A walking robot's torso is two upright plates, 194 mm apart; this is the front one. Places are (across, up) in mm from the midpoint between the two hip yokes' axes.

- Yoke trunnions at (±137, 0): 24 pilot, four M4 on a 34 circle. Each loads the plate with up to 1,200 N, up or down, 10.5 in front of it.
- Behind, on M5 screws: spacers (±148, 350), bridge (±44, 443), pelvis (±14, -57), side walls (±111.1, 359.3) and (±108.6, 383.1). Dowels of 4 at (0, 443) and (0, -57).
- Six circuit boards behind, M3, holes 48 x 72 apart, centred at (±90, 308), (±30, 308), (±30, 392). A sensor, M3 at (±18, 5).
- A flat cover in front, M3 at (±154, 255), (±103, 391), (±63, -32).
- Room: 330 wide, up to 452; below -30 only within ±75, down to -80.
- Dry lab, low mass, 5 a year.

The plate has to carry two offset trunnion loads and hold forty small threads, yet stay light. I cut it from 5 mm 7075-T6 sheet by laser, then drill, ream and tap it in a jig, because the pilots and dowels must be closer than a laser cuts.

Five millimetres gives the M4 and M3 threads full depth. It also sinks the M5 heads, whose cones go 2.85 deep, so the cover lies flat.

Windows take out what carries nothing. Two diagonals about 15 wide are left, running from the trunnions up to the middle, with cross bars where boards and sensor need threads. Window corners have 6 or 8 mm radii.

The outline is 322 wide and runs from -68 to 450. Below the trunnions only a tongue 140 wide goes on down to the pelvis, clear of the swinging yokes.

The part in FreeCAD (millimetres):

```python
"""Front frame."""

import math
import FreeCAD as App
import Part
from FreeCAD import Vector

HIP_X = 137  # centre plane to each abduction axis
CLEAR = {3: 3.4, 4: 4.5, 5: 5.5}
SUNK = 2.24  # ISO 10642 head, in diameters
DOWEL_D = 4
BLOCK_W = 102
ABDUCTOR_Y, ABDUCTOR_LEAN, ABDUCTOR_AIM, ABDUCTOR_RISE = 72, 6, (94, -4), 112.5  # place and lean of the actuators that the side walls are screwed to
FRAME_T = 5
FRAME_SIDE = [(68, -68, 8), (70, -24, 8), (161, -24, 24), (161, 352, 30), (61, 436, 8), (61, 450, 4)]
PANEL_SCREWS = [(154, 255), (103, 391), (63, -32)]
SPACER_AT = (148, 350)
BRIDGE_T = 10
BRIDGE_Z = 438
BRIDGE_SCREW_X = 44
PELVIS_T = 10
PELVIS_Z = -62
PELVIS_SCREW_X = 14
WALL_T = 8
WALL_FRONT_SCREWS = (247, 271)
IMU_Z = 5
IMU_SCREW_X = 18
DRIVER_W = 56
DRIVER_L = 80
BOARD_MARGIN = 4
DRIVERS_AT = {"knee": (90, 308), "hip": (30, 308), "abduction": (30, 392)}
TRUNNION_PILOT = 24
TRUNNION_CIRCLE = 34


def both(points):
    """Points and their mirror images in x."""
    return [(s * p[0], *p[1:]) for p in points for s in (1, -1)]


def mirrored(side):
    """The corners of a symmetric outline, from those of its +x side."""
    return [*side, *[(-x, y, r) for x, y, r in reversed(side) if x]]


def circle_of(d, count=4, start=45):
    return [(d / 2 * math.cos(math.radians(start + k * 360 / count)), d / 2 * math.sin(math.radians(start + k * 360 / count))) for k in range(count)]


def rounded(corners, r=0):
    """A face from corners (x, y, radius); a corner without a radius takes r."""
    points = [Vector(c[0], c[1], 0) for c in corners]
    arcs = []
    for i, p in enumerate(points):
        radius = corners[i][2] if len(corners[i]) > 2 else r
        to_last = (points[i - 1] - p).normalize()
        to_next = (points[(i + 1) % len(points)] - p).normalize()
        half = to_last.getAngle(to_next) / 2
        inward = (to_last + to_next).normalize()
        setback = radius / math.tan(half)
        arcs.append((p + to_last * setback, p + inward * (radius / math.sin(half) - radius), p + to_next * setback))
    edges = []
    for i, arc in enumerate(arcs):
        edges.append(Part.Arc(*arc).toShape())
        edges.append(Part.LineSegment(arc[2], arcs[(i + 1) % len(arcs)][0]).toShape())
    return Part.Face(Part.Wire(edges))


def bore(d, point):
    return Part.makeCylinder(d / 2, FRAME_T, Vector(point[0], point[1], 0))


def countersunk(d, point):
    depth = (SUNK * d - CLEAR[d]) / 2
    head = Part.makeCone(CLEAR[d] / 2, SUNK * d / 2, depth, Vector(point[0], point[1], FRAME_T - depth))
    return bore(CLEAR[d], point).fuse(head)


def abductor(s):
    """Where an abduction actuator stands in the torso."""
    lean = App.Rotation(Vector(0, 1, 0), -s * ABDUCTOR_LEAN)
    foot = App.Placement(Vector(s * ABDUCTOR_AIM[0], ABDUCTOR_Y, ABDUCTOR_AIM[1]), lean)
    return foot * App.Placement(Vector(0, 0, ABDUCTOR_RISE), App.Rotation())


def on_frame(place, x, z):
    point = place.multVec(Vector(x, 0, z))
    return point.x, point.z


def board_holes(w, length):
    return [(x, y) for x in (w / 2 - BOARD_MARGIN, BOARD_MARGIN - w / 2) for y in (length / 2 - BOARD_MARGIN, BOARD_MARGIN - length / 2)]


FRAME_SCREWS = both([SPACER_AT, (BRIDGE_SCREW_X, BRIDGE_Z + BRIDGE_T / 2), (PELVIS_SCREW_X, PELVIS_Z + PELVIS_T / 2)])
FRAME_DOWELS = [(0, BRIDGE_Z + BRIDGE_T / 2), (0, PELVIS_Z + PELVIS_T / 2)]
WALL_X = (BLOCK_W + WALL_T) / 2
FRONT_WALL_SCREWS = both([on_frame(abductor(1), WALL_X, z) for z in WALL_FRONT_SCREWS])
TRUNNION_SCREWS = both([(HIP_X + x, z) for x, z in circle_of(TRUNNION_CIRCLE, 4, 0)])
DRIVER_POSTS = [(x + u, z + v) for x, z in both(DRIVERS_AT.values()) for u, v in board_holes(DRIVER_W, DRIVER_L)]
FRONT_WINDOWS = [[(7, 363), (53, 363), (53, 420), (7, 420)], [(67, 363), (98, 363), (94, 388), (67, 412)], [(7, 279), (53, 279), (53, 337), (7, 337)],
                 [(67, 279), (148, 279), (148, 337), (67, 337)], [(147, 38), (147, 264), (22, 264)], [(34, -11), (108, -11), (108, 20), (34, 20)]]


def frame(windows, middle, screws, threads):
    """The windowed plate behind the cover; x is across, y up, and z = 0 is the inner face"""
    up = Vector(0, 0, FRAME_T)
    plate = rounded(mirrored(FRAME_SIDE)).extrude(up)
    openings = [rounded([(s * x, y) for x, y in w], 6) for w in windows for s in (1, -1)] + [rounded(w, 8) for w in middle]
    plate = plate.cut([face.extrude(up) for face in openings])

    holes = [bore(TRUNNION_PILOT, p) for p in both([(HIP_X, 0)])]
    holes += [bore(4, p) for p in TRUNNION_SCREWS]
    holes += [countersunk(5, p) for p in FRAME_SCREWS + screws]
    holes += [bore(DOWEL_D, p) for p in FRAME_DOWELS]
    holes += [bore(3, p) for p in both(PANEL_SCREWS) + threads]
    return plate.cut(holes)


middle = [[(0, 272), (-132, 33), (132, 33)], [(-54, -45), (54, -45), (54, -22), (-54, -22)]]

result = frame(FRONT_WINDOWS, middle, FRONT_WALL_SCREWS, DRIVER_POSTS + both([(IMU_SCREW_X, IMU_Z)]))
Part.show(result)
```
